Builders aged twelve will overtighten screws. In two places on our model an M2.5 screw draws a pair of 3 mm plywood pieces onto the frame, with a free gap of 10.0 mm between their facing sides. We need a stop round the screw in that gap. It must let the screw pull the wood firmly onto the frame first, which takes up to 0.3 mm of bowing, and then prevent any more before the ply cracks.

In one of the two places a 1.2 mm wire passes with its centre 4.5 mm from the screw's axis. The builder drops the piece in by hand. Indoor use; 40,000 a year.

The length matters most: 9.7 mm, which is the 10.0 mm gap less the 0.3 mm of draw. A longer piece would take the screw's force before the frame is gripped.

I mould it in PP, which holds the length within 0.1 mm and is cheap at 40,000 a year. The outside is 6 mm, tapering by one degree for release. That leaves 0.9 mm to the wire and gives the wood a broad ring to bear on. The 3 mm bore passes an M2.5 screw freely, and a 0.3 mm chamfer at each end guides it in. Either end can go first.

The model, in build123d:

```python
"""Sleeve. Stops a tie screw that is overtightened before the plywood cracks."""

from build123d import *

PLY = 3  # basswood, sanded to 2.8 to 3.1
LEAD_IN = 0.3
DRAFT = 1
BODY_H = 23
TIE_SPAN = BODY_H / 2 - PLY / 2  # between the two pieces that a tie screw draws onto the side plates
TIE_DRAW = 0.3  # the sleeve is short by this much, so that the screw grips the side plates first
SLEEVE_D, SLEEVE_BORE, SLEEVE_L = 6, 3, TIE_SPAN - TIE_DRAW
outside = SLEEVE_D
bore = SLEEVE_BORE
length = SLEEVE_L

with BuildPart() as piece:
    with BuildSketch():
        Circle(outside / 2)
    extrude(amount=length, taper=DRAFT)
    Hole(bore / 2)
    chamfer(piece.edges(Select.LAST).filter_by(GeomType.CIRCLE), LEAD_IN)

result = piece.part
```
